The upper cover of a robot's base, between a tucked-in apron below and a skirt above. Heights are from the floor; x is right and y rear of the body's axis.

- Outline at the apron's seam, z 72: a rounded triangle, 600 wide, y −284.5 to 273.
- The skirt's flat floor rests at z 117 on six M5 screws at (±240, −118), (±168, 78), (±84, 212). Spacers beneath end at z 114.
- A lidar, 76 mm across, stands at y −198 and scans between z 89 and 115; its view forward and sideways must be free.
- At z 117 two wheel guards need 53 × 175 mm each, centred at (±186, −41). A deck 304 × 138 mm, centred at y −46, must pass when the cover is lowered. So must the body's column, with a plate 200 mm across, centred at y 5, and a motor driver 100 mm wide that reaches back to y 92. Leads from the tail come up through the cover at about y 207.
- The skirt's three shallow seam grooves run on down.
- Load: about 45 N of covers, and knocks.
- 60 a year.

The lidar wants an open slot in front, while the skirt wants support behind. So the cover has two levels: a low rim whose top is at z 84, and from y −150 rearward a raised part up to z 117 that carries the skirt.

At 60 a year I vacuum-form it in 3 mm ABS. Every wall leans in by 4° to leave the tool, and the part ends at the widest line, z 72, because anything tucked in below would lock it on. The upper edges are rounded to 7 mm.

The raised top is 3 mm thick, so its underside sits on the spacers at z 114, and the screws clamp through it instead of bending it. The routed opening there is 429 mm across, which leaves about 2 mm beside the wheel guards and lets the deck through. A 180 mm window in front passes the lidar. The seam grooves are formed in, 1.3 mm deep.

The part in CadQuery (millimetres):

```python
"""Base rim."""

import math
import cadquery as cq

WALL = 3
SAWN = 0.08                     # a sawn edge stands this far short of its seam
DRAFT = 4
PAST = 7                        # the form runs this far below the seam with the apron
BASE_CORNERS = [(0, -293, 800), (378, -238, 148), (0, 500, 190)]      # x, y, radius
RIM_Z, RIM_TOP, RIM_ROUND = 72, 84, 7                                  # rim and apron are two bonded shells
HUMP_INSET, HUMP_FRONT, HUMP_TOP, HUMP_CORNER, HUMP_ROUND, HUMP_ROOT = 12, -150, 117, 25, 7, 2      # closes the lidar slot behind
WINDOW_W, WINDOW_FRONT, WINDOW_BACK, WINDOW_ROUND, WINDOW_CORNER = 180, -270, -156, 45, 8
FLOOR_T = 6
REBATE_H = 3
SKIRT_Z = HUMP_TOP + FLOOR_T - REBATE_H
OPENING = [(214.5, -132, 15), (214.5, 49.5, 15), (146, 49.5, 8), (146, 130, 8), (70, 171, 8), (70, 218, 8)]      # right half: x, y, radius
SKIRT_SCREWS = [(side * x, y) for x, y in ((240, -118), (168, 78), (84, 212)) for side in (1, -1)]
POD_SEAM = [(166, -270), (286, -36)]                                   # the ends of a corner pod's seam, in plan
TAIL_SEAM = [(140, 206), (-140, 206)]
SEAM_R, SEAM_DEPTH = 11, 1.3
CLEAR = {3: 3.4, 4: 4.5, 5: 5.5, 6: 6.6, 8: 9}                         # clearance holes


def rounded(corners, z=0):
    """A closed outline through corners (x, y, radius), with real arcs."""
    outline = cq.Workplane("XY", origin=(0, 0, z))
    for i, (x, y, radius) in enumerate(corners):
        p = cq.Vector(x, y)
        a, b = ((cq.Vector(*corners[k % len(corners)][:2]) - p).normalized() for k in (i - 1, i + 1))
        half = a.getAngle(b) / 2
        run = radius / math.tan(half)
        start, end = p + a * run, p + b * run
        middle = p + (a + b).normalized() * (radius * (1 / math.sin(half) - 1))
        outline = outline.lineTo(start.x, start.y) if i else outline.moveTo(start.x, start.y)
        outline = outline.threePointArc((middle.x, middle.y), (end.x, end.y))
    return outline.close()


def both_sides(right):
    """The corners of a whole outline from those of its right half."""
    return [*right, *((-c[0], *c[1:]) for c in right[::-1] if c[0])]


def slab(z0, z1):
    return cq.Workplane("XY", origin=(0, 0, z0)).box(1000, 1000, z1 - z0, centered=(True, True, False))


def base_outline(inset, z=0):
    return rounded(both_sides(BASE_CORNERS), z).offset2D(-inset)


def hump_outline(inset, z):
    """The base's outline drawn in, cut off straight at the front, with rounded front corners."""
    front, side, back = (cq.Vector(x, y) for x, y, _ in BASE_CORNERS)
    side_r, back_r = BASE_CORNERS[1][2], BASE_CORNERS[2][2]
    up = cq.Vector(0, 0, 1)
    ahead = (side - front).normalized().cross(up)       # outward normals of the base's front and flank
    out = (back - side).normalized().cross(up)

    # centres of the arcs
    side_c = side - (ahead + out) * (side_r / (1 + ahead.dot(out)))
    back_c = back - cq.Vector(0, back_r / out.y)
    corner_y = HUMP_FRONT + HUMP_CORNER
    reach = side_r - HUMP_INSET - HUMP_CORNER
    corner_c = cq.Vector(side_c.x + math.sqrt(reach**2 - (corner_y - side_c.y) ** 2), corner_y)

    # where the right half's lines and arcs meet, from the front
    p0 = corner_c - cq.Vector(0, HUMP_CORNER - inset)
    p1 = corner_c + (corner_c - side_c).normalized() * (HUMP_CORNER - inset)
    p2 = side_c + out * (side_r - HUMP_INSET - inset)
    p3 = back_c + out * (back_r - HUMP_INSET - inset)
    return (
        cq.Workplane("XY", origin=(0, 0, z))
        .moveTo(-p0.x, p0.y)
        .lineTo(p0.x, p0.y)
        .tangentArcPoint((p1.x, p1.y), relative=False)
        .tangentArcPoint((p2.x, p2.y), relative=False)
        .lineTo(p3.x, p3.y)
        .tangentArcPoint((-p3.x, p3.y), relative=False)
        .lineTo(-p2.x, p2.y)
        .tangentArcPoint((-p1.x, p1.y), relative=False)
        .tangentArcPoint((-p0.x, p0.y), relative=False)
        .close()
    )


def on_skin(body, start, way):
    """Where a line from start leaves the body: z is the skin's normal, x lies level."""
    line = cq.Edge.makeLine(start, start + way * 10)
    point = max((v.Center() for v in line.intersect(body).Vertices()), key=lambda p: p.dot(way))
    spot = cq.Vertex.makeVertex(*point.toTuple())
    normal = min(body.Faces(), key=lambda face: face.distance(spot)).normalAt(point)
    normal = normal if normal.dot(way) > 0 else normal * -1
    return cq.Plane(origin=point, xDir=cq.Vector(0, 0, 1).cross(normal), normal=normal)


def seams():
    return [[cq.Vector(x * side, y) for x, y in ends] for ends, side in ((POD_SEAM, 1), (POD_SEAM, -1), (TAIL_SEAM, 1))]


def rim_body(inset=0):
    foot, lean = RIM_Z - PAST, math.tan(math.radians(DRAFT))
    hump = hump_outline(inset, RIM_TOP - 2 * WALL).extrude(HUMP_TOP - inset - RIM_TOP + 2 * WALL, taper=DRAFT)
    rim = (
        base_outline(inset - PAST * lean, foot)
        .extrude(RIM_TOP - inset - foot, taper=DRAFT)
        .edges(">Z")
        .fillet(RIM_ROUND - inset)
        .union(hump)
    )
    root = rim.faces("|Z").faces(">Z[1]").val().innerWires()[0]
    rim = rim.newObject(root.Edges()).fillet(HUMP_ROOT + inset)
    return rim.edges(">Z").fillet(HUMP_ROUND - inset)


def rim_form(inset=0):
    """The base rim's solid: outside at inset 0, the forming tool at WALL."""
    skin = rim_body().val()
    form = rim_body(inset)
    # the skirt's seams run on down the wall of the base
    for a, b in seams():
        for way in (a - b, b - a):
            place = on_skin(skin, (a + b) * 0.5 + cq.Vector(0, 0, RIM_Z), way)
            foot = place.toWorldCoords((0, -80, SEAM_R - SEAM_DEPTH))
            form = form.cut(cq.Workplane(obj=cq.Solid.makeCylinder(SEAM_R + inset, 110, foot, place.yDir)))
    return form


window = rounded(
    both_sides([(WINDOW_W / 2, WINDOW_FRONT, WINDOW_ROUND), (WINDOW_W / 2, WINDOW_BACK, WINDOW_CORNER)])
).extrude(RIM_TOP + 1)
opening = rounded(both_sides(OPENING), HUMP_TOP + 1).extrude(-2 * HUMP_ROUND)
screws = (
    cq.Workplane("XY", origin=(0, 0, HUMP_TOP))
    .pushPoints(SKIRT_SCREWS)
    .circle(CLEAR[5] / 2)
    .extrude(1.5 * WALL, both=True)
)

result = (
    rim_form()
    .intersect(slab(RIM_Z + SAWN, SKIRT_Z))
    .cut(rim_form(WALL))
    .cut(window)
    .cut(opening)
    .cut(screws)
)
```
